- Closes a stator slot toward the rotor, so that no wire can slip out or touch the tooth tips. 600 V link.
- Radii from the shaft's axis: the slot's mouth is 2.5 wide and ends at 38, where the slot is 7.1 wide. The slot widens outward between walls 20° apart.
- A 0.25 film lines both walls from radius 38.25 outward and stands out 3 mm at each end of the 60 mm stack.
- Goes in endways together with the slot's two coils, whose 120 wires press on it from outside.
- The rotor turns just below the mouth.
- Resin fixes it; 18 a motor, 54,000 a year.

A flat strip would cover the mouth but leave a gap at each edge, where a wire could see bare steel. So the wedge is a channel. Its base lies across the mouth, 6.5 wide against an opening of 2.5, and can't be pushed through. Its legs run out to radius 42, inside the liner's legs, and lap them by 3.75. Within the stack, any path from wire to tooth has to go round that lap; at the stack's ends it has to cross the 3 mm that stands out.

Polyester film 0.5 thick is stiff enough to be drawn in with the coils and takes little copper room. The legs follow the slot's walls with 0.03 to the liner.

The section is constant, so pieces are simply cut from hot-formed channel sold by the metre. At 66 long they end level with the liner.

CAD program (FreeCAD, mm):

```python
"""Slot wedge."""

import math
import FreeCAD as App
import Part
from FreeCAD import Vector

SLOTS = 18
SLOT_PITCH = 360 / SLOTS
TOOTH_W = 6.2
SLOT_START = 38
LINER_T = 0.25
LINER_GAP = 0.03
LINER_L = 66
LINER_INSET = LINER_T + 2 * LINER_GAP
WEDGE_T, WEDGE_END = 0.5, 42  # a channel that laps 3.75 inside each of the liner's legs


def slot_half_width(x, inset):
    """Slots lie along +x, between teeth with parallel sides."""
    half_pitch = math.radians(SLOT_PITCH / 2)
    return x * math.tan(half_pitch) - (TOOTH_W / 2 + inset) / math.cos(half_pitch)


def slot_prism(start, end, inset, tip_r):
    """The slot from start to end, with its two corners at start rounded."""
    tip, side = slot_half_width(start, inset), slot_half_width(end, inset)
    z = -LINER_L / 2
    outline = Part.makePolygon([
        Vector(start, -tip, z),
        Vector(end, -side, z),
        Vector(end, side, z),
        Vector(start, tip, z),
        Vector(start, -tip, z),
    ])
    prism = Part.Face(outline).extrude(Vector(0, 0, LINER_L))
    corners = [e for e in prism.Edges
               if abs(e.CenterOfMass.x - start) < 0.01 and abs(e.CenterOfMass.z) < 0.01]
    return prism.makeFillet(tip_r, corners)


start, inset = SLOT_START + LINER_GAP, LINER_INSET
outer = slot_prism(start, WEDGE_END, inset, 2 * WEDGE_T)
inner = slot_prism(start + WEDGE_T, WEDGE_END + 1, inset + WEDGE_T, WEDGE_T)

result = outer.cut(inner)
Part.show(result)
```
